This arm carries one rotor of a 100 g folding quadcopter and swings 103° by hand on a fixed 5.2 mm upright post, 65 mm inboard of the rotor axis; 200,000 are needed a year. From the rotor axis, with x outboard and z = 0 at the arm's top, it holds an 8 × 16 mm motor lying from x −10 to −26 at z −5.2 and a 4 × 2 mm bush with its underside at z −1.6, under a hub turning at z 2.3; a cover closes it at z −8, with screws at (−10.8, ±5.9) and (−40, 0) and a 3.6 mm wide hook outboard. At the post it stays below z −1.6, meets stops 5.5 mm either side of its centreline and passes two 0.8 mm leads with their plug on, while a sprung tooth, tip 5.3 mm from the post's axis, stands 236° clockwise from the arm's line when open and 133° when folded; the rotor lifts 0.45 N, and hands push 10 N sideways there.

The arm has to be hinge, motor mount and bearing housing in one light piece, so I mould it in ABS as a channel open at the cover's seam. Walls are 1.1 mm, and 1.8 mm at the neck where the stops bear. A 10 N push bends the neck by 10 × 55 = 550 N mm, about 6 MPa.

The ring round the post has a radius of 5.9 mm. The tooth runs in a track cut to 5.25 mm, and two bumps rise to the full radius, so each lifts it 0.6 mm. They stand 10.5° inside the tooth's end places.

Two ribs pinch the motor can, and end walls hold it lengthwise. Six small ribs grip the bush and crush as it goes in. The roof domes to z 2 over it, 0.3 mm under the hub. Six vent holes lie over the motor. The leads leave through a slot in the ring's top, and a slit to the outside lets them in with their plug on.

The part in CadQuery (millimetres):

```python
"""Front right arm."""

import math
import cadquery as cq

DRAFT, FINE_DRAFT, SHUT_OFF = 1, 0.6, 3  # the last where the mould's halves shut on each other
WALL, RIB = 1.1, 1
CORNER_R = WALL / 2
CRUSH = 0.09
CRUSH_RIB = 0.7
SMALL_PILOT = 0.95
SMALL_BOSS = 3
FRONT_ANGLE, FRONT_L, FRONT_FOLD = -26.3, 65, 103
ARM_W = 11
ARM_SEAM = -8
NECK_DROP = 1.6
RAMP = 2.5
FRONT_STEP_X, FRONT_STEP_SKEW = -48.8, 23
POD_R = 9.6
DOME_R = 8.5
DOME_H = 2
BAND_R, BAND_X, BAND_TOP, BAND_NOTCH, BAND_NOTCH_H = 9, 1.7, -4.5, 4.6, 2
GUARD_RIB_D, GUARD_RIB_R, GUARD_RIB_ANGLE, GUARD_RIB_TOP = 3.6, 8.4, 35, -0.8
HAUNCH_X, HAUNCH_W, HAUNCH_CORNER = -9, 12.4, 0.6
EAR = (-10.8, 5.9)
EAR_BOSS = 3
EAR_BOSS_TOP = -2.6
ARM_VENT_D, ARM_VENT_X, ARM_VENT_PITCH = 2.2, -16.6, (4.6, 4.4)
ARM_SCREW_X = -40
NECK_WALL = 1.8
NECK_X = -43
RING_R = 5.9
HINGE_POST = 5.2
HINGE_PLAY = 0.15
HINGE_HUB = 7.4
RING_SOLID_END, KEEL_L = 330, 7.3  # the ring is solid from its slit to this angle from the root; a keel ties its hub to the neck
LEAD_SLOT, LEAD_SLIT, LEAD_SLOT_R, LEAD_SLOT_W = 90, 102, 4.25, 1.1  # angles from the root of the leads' slot, and of the slit through which they are laid in
TRACK_R, BUMP_L, BUMP_LAND, BUMP_FLANK, BUMP_LEAD = 5.25, 1.8, 0.5, 62, 10.5  # detent: two bumps rise from a track in the ring to its full radius
FRONT_FINGER = 210  # bearing from the pivot
MOTOR_D = 8
MOTOR_L = 16
MOTOR_X, MOTOR_Z, SADDLE_X = -10, -5.2, (-14.3, -23.8)
SHAFT_D = 2
BUSH_D = 4
BUSH_L = 2
UPPER_BUSH_Z = -1.6

pivot = (-FRONT_L, 0)
half = ARM_W / 2


def polar(r, angle, about=(0, 0)):
    return about[0] + r * math.cos(math.radians(angle)), about[1] + r * math.sin(math.radians(angle))


def tan(angle):
    return math.tan(math.radians(angle))


def corners(x0, y0, x1, y1):
    return [(x0, y0), (x1, y0), (x1, y1), (x0, y1)]


def wedge(start, end):
    """A sector about the pivot that reaches well past the ring."""
    return [pivot] + [polar(20, a, pivot) for a in (start, (start + end) / 2, end)]


def slab(points, z0, z1, taper=DRAFT, on="XY"):
    """Extrudes a convex outline from z0 to z1; it narrows toward z1 by the taper."""
    if taper < 0:
        wide = cq.Workplane(on).workplane(offset=z1).polyline(points).close()
        return wide.offset2D(abs(z1 - z0) * tan(-taper), "intersection").extrude(z0 - z1, taper=-taper)
    return cq.Workplane(on).workplane(offset=z0).polyline(points).close().extrude(z1 - z0, taper=taper)


def pegs(spots, d, z0, z1, taper=FINE_DRAFT):
    """Round bosses, d across at z0, that narrow toward z1."""
    high = abs(z1 - z0)
    cone = cq.Solid.makeCone(d / 2, d / 2 - high * tan(taper), high, cq.Vector(0, 0, z0), cq.Vector(0, 0, z1 - z0))
    return cq.Workplane("XY").pushPoints(spots).eachpoint(lambda loc: cone.moved(loc), combine=True)


def holes(spots, d, z0, z1):
    """Straight round pins to cut with."""
    return cq.Workplane("XY", origin=(0, 0, z0)).pushPoints(spots).circle(d / 2).extrude(z1 - z0)


def on_ring(body, angle):
    """Moves a body from the origin to the ring, so far round from the root."""
    return body.rotate((0, 0, 0), (0, 0, 1), angle).translate((*pivot, 0))


def bush_seat(z0, z1):
    """The room for a bush from its mouth at z0 to z1: a lead-in, and six ribs that the bush crushes."""
    ribs = [polar(BUSH_D / 2 - CRUSH + CRUSH_RIB / 2, 30 + 60 * k) for k in range(6)]
    seat = holes([(0, 0)], BUSH_D, z0, z1).cut(holes(ribs, CRUSH_RIB, z0, z1))
    return seat.union(pegs([(0, 0)], BUSH_D + 0.5, z0, z0 + 0.4, 45))


def round_top(spots, d, z0, z1, taper, edge):
    """Round ribs that rise from z0, with an edge radius on top."""
    return pegs(spots, d, z0, z1, taper).faces(">Z").edges().fillet(edge)


def arm_form(inset):
    """The left arm as one solid, or the room inside it."""
    base = ARM_SEAM - (0.5 if inset else 0)
    rim, dome = POD_R - inset + ARM_SEAM * tan(DRAFT), DOME_R - inset
    form = (
        cq.Workplane("XZ")
        .polyline([(0, base), (POD_R - inset, base), (rim, -inset), (dome, -inset), (dome - 0.25, DOME_H - inset), (0, DOME_H - inset)])
        .close()
        .revolve(360, (0, 0), (0, 1))
        .edges("%CIRCLE").edges(">Z").fillet(1.9 - inset)
    )
    beam = slab(corners(-FRONT_L, inset - half, 0, half - inset), base, -inset)
    if inset:
        # the walls are thicker where the arm bears on its stops
        beam = beam.cut(slab(corners(-85, -25, NECK_X, 25), base - 1, 1, 0))
        beam = beam.union(slab(corners(-FRONT_L, NECK_WALL - half, 0, half - NECK_WALL), base, -inset))
        haunch = slab(corners(HAUNCH_X + inset, inset - HAUNCH_W / 2, 0, HAUNCH_W / 2 - inset), base, -inset)
    else:
        form = form.edges(cq.selectors.RadiusNthSelector(-2)).fillet(0.5)
        haunch = (
            cq.Workplane("XY", origin=(HAUNCH_X / 2, 0, base))
            .rect(-HAUNCH_X - 2 * HAUNCH_CORNER, HAUNCH_W - 2 * HAUNCH_CORNER)
            .offset2D(HAUNCH_CORNER)
            .extrude(-base, taper=DRAFT)
        )
    ring = pegs([pivot], 2 * (RING_R - inset), base, -inset, DRAFT)
    form = form.union(beam).union(ring).union(haunch)
    step = cq.Plane(
        origin=(FRONT_STEP_X, 0, -inset),
        xDir=(*polar(1, -FRONT_STEP_SKEW), 0),
        normal=(*polar(1, -90 - FRONT_STEP_SKEW), 0),
    )
    ramp = (
        cq.Workplane(step)
        .polyline([(RAMP, NECK_DROP), (-RAMP, -NECK_DROP), (-40, -NECK_DROP), (-40, NECK_DROP)])
        .close()
        .extrude(30, both=True)
    )
    return form.cut(ramp)  # the root is lower than the arm


def ceiling_edge(edge):
    """Whether an edge of the room is one in which the arm's upright walls meet the ceiling."""
    c = edge.Center()
    return c.x < HAUNCH_X and c.z > -3 and (abs(c.y) > 1 or c.x < -60)


ears = [(EAR[0], EAR[1]), (EAR[0], -EAR[1])]

# where the finger's tooth stands on the ring, folded and open
last = FRONT_FINGER - FRONT_ANGLE
first = last - FRONT_FOLD

# the room inside the arm, less the ribs and bosses that stand in it
room = arm_form(WALL)
room = room.edges().filter(ceiling_edge).fillet(CORNER_R)

motor = cq.Workplane("YZ", origin=(MOTOR_X, 0, 0)).center(0, MOTOR_Z).circle(MOTOR_D / 2 - CRUSH).extrude(-MOTOR_L)
motor_way = slab(corners(MOTOR_X - MOTOR_L, CRUSH - MOTOR_D / 2, MOTOR_X, MOTOR_D / 2 - CRUSH), MOTOR_Z, ARM_SEAM, 0)
for x in SADDLE_X:
    saddle = slab(corners(x - RIB / 2, -half, x + RIB / 2, half), MOTOR_Z - 0.8, 0, -FINE_DRAFT)
    room = room.cut(saddle.cut(motor).cut(motor_way))
for x in (MOTOR_X + 0.05, MOTOR_X - MOTOR_L - WALL - 0.05):  # end stops of the can
    room = room.cut(slab(corners(x, -half - 1, x + WALL, half + 1), MOTOR_Z + 2.2, 0, 0))
room = room.cut(pegs([(0, 0)], BUSH_D + 2 * WALL, UPPER_BUSH_Z + 0.2, DOME_H, -FINE_DRAFT))
room = room.cut(pegs([(ARM_SCREW_X, 0)], SMALL_BOSS, ARM_SEAM, 0, -FINE_DRAFT))

hub = pegs([pivot], HINGE_HUB, ARM_SEAM, 0, -FINE_DRAFT)
ring_fill = pegs([pivot], 2 * (RING_R - 0.3), ARM_SEAM, 0, -FINE_DRAFT).cut(
    slab(wedge(RING_SOLID_END - 360, LEAD_SLIT + 4), ARM_SEAM, 0, FINE_DRAFT)
)
keel = slab(corners(-FRONT_L, -RIB / 2, KEEL_L - FRONT_L, RIB / 2), ARM_SEAM, 0, -FINE_DRAFT)
room = room.cut(hub.union(ring_fill).union(keel))

# the arm
arm = arm_form(0)
arm = arm.union(pegs([(BAND_X, 0)], 2 * BAND_R, ARM_SEAM, BAND_TOP, DRAFT))
guard_ribs = [polar(GUARD_RIB_R, s * GUARD_RIB_ANGLE) for s in (1, -1)]
arm = arm.union(round_top(guard_ribs, GUARD_RIB_D, ARM_SEAM, GUARD_RIB_TOP, DRAFT, 0.3))
arm = arm.union(round_top(ears, EAR_BOSS, ARM_SEAM, EAR_BOSS_TOP, FINE_DRAFT, 0.4))
arm = arm.cut(room)

# the notch in the band, which goes on through the pod's wall
notch = corners(-BAND_NOTCH / 2, BAND_TOP - BAND_NOTCH_H, BAND_NOTCH / 2, BAND_TOP + 0.1)
window = slab(notch, POD_R, POD_R - WALL - 0.8, DRAFT, "YZ").union(slab(notch, POD_R, 30, -DRAFT, "YZ"))
arm = arm.cut(window)

# the detent's track, and its bumps
track = slab(wedge(first - 12, last + 12), ARM_SEAM, 0, -DRAFT).cut(pegs([pivot], 2 * TRACK_R, ARM_SEAM, 0, FINE_DRAFT))
arm = arm.cut(track)
bump = [(RING_R - rise, s * (BUMP_LAND / 2 + rise / tan(BUMP_FLANK))) for rise, s in ((0, 1), (1.3, 1), (1.3, -1), (0, -1))]
for angle in (first + BUMP_LEAD, last - BUMP_LEAD):
    arm = arm.union(on_ring(slab(bump, ARM_SEAM, ARM_SEAM + BUMP_L, FINE_DRAFT), angle))

vents = [(ARM_VENT_X + k * ARM_VENT_PITCH[0], s * ARM_VENT_PITCH[1] / 2) for k in (-1, 0, 1) for s in (1, -1)]
arm = arm.cut(holes(vents, ARM_VENT_D, 0.5, -WALL - 0.05))
arm = arm.cut(bush_seat(UPPER_BUSH_Z + 0.2, UPPER_BUSH_Z + BUSH_L))
arm = arm.cut(holes([(0, 0)], SHAFT_D + 0.5, 0, DOME_H + 1))
arm = arm.cut(holes([*ears, (ARM_SCREW_X, 0)], SMALL_PILOT, ARM_SEAM, ARM_SEAM + 3.8))
arm = arm.cut(pegs([pivot], HINGE_POST + HINGE_PLAY, ARM_SEAM, 0, FINE_DRAFT))

# the motor leads leave through the top of the ring
slot = (
    cq.Workplane("XY", origin=(0, 0, -NECK_DROP - WALL - CORNER_R - 0.1))
    .pushPoints([polar(LEAD_SLOT_R, LEAD_SLOT, pivot)])
    .slot2D(2.6, LEAD_SLOT_W, LEAD_SLOT + 90)
    .extrude(NECK_DROP + WALL + CORNER_R + 0.1)
)
arm = arm.cut(slot)

# the slit opens the leads' slot to the outside of the ring, so that they are laid in with their plug on
high = -ARM_SEAM - NECK_DROP
slit = slab(
    corners(HINGE_HUB / 2 + 0.1 + high * tan(SHUT_OFF), -LEAD_SLOT_W / 2, RING_R + 0.5, LEAD_SLOT_W / 2),
    -NECK_DROP, ARM_SEAM, -SHUT_OFF,
)
arm = arm.cut(on_ring(slit, LEAD_SLIT))

result = arm.mirror("XZ")
```
